- Purpose: hold a coaxial connector in the middle of a drone's arm tube, so that its metal body neither rattles on the conductive carbon wall nor chafes it.
- Tube: 37 mm bore, open at the end where the piece is pushed in by hand.
- Connector: 28 mm long, on the tube's axis, with a round body of 6.4 mm. A nut, 8 mm across flats, begins 15 mm from its inner end.
- A 2 mm lamp lead, already in place, has to get past it.
- Constant vibration from the rotor, some damp, almost no load. It must come out again for repairs.
- 400 a year.

Nothing here carries load, so a soft disc that grips by its own squeeze will do, with no fastener inside the tube. It is laser-cut from 8 mm foam sheet, without a die.

The disc is 39 mm across, 2 mm more than the bore, and so holds by friction and still pulls out. Its 6 mm hole grips the 6.4 mm connector body. At 8 mm thick it fits on the 15 mm of plain body ahead of the nut.

A 2 mm slot runs in from the rim to 8 mm from the centre. The lamp lead is laid in from the side, so its plug never has to pass a hole, and it lies 9 mm off the axis, clear of the connector.

The part in CadQuery (millimetres):

```python
"""Tube bung. Holds the coax's joint clear of the carbon. The joint is made in the open, on 60 mm of spare coax drawn out of the tube, and pushed in with the bung."""

import cadquery as cq

TUBE_BORE = 37
COUPLER_D = 6.4
BUNG_D = TUBE_BORE + 2
BUNG_T = 8
BUNG_SLOT = 9

slot = (
    cq.Workplane("XY")
    .center(BUNG_SLOT + BUNG_D / 4, 0)
    .slot2D(BUNG_D / 2 + 2, 2)
    .extrude(BUNG_T)
)

bung = (
    cq.Workplane("XY")
    .circle(BUNG_D / 2)
    .circle(COUPLER_D / 2 - 0.2)
    .extrude(BUNG_T)
    .cut(slot)
)

result = bung
```
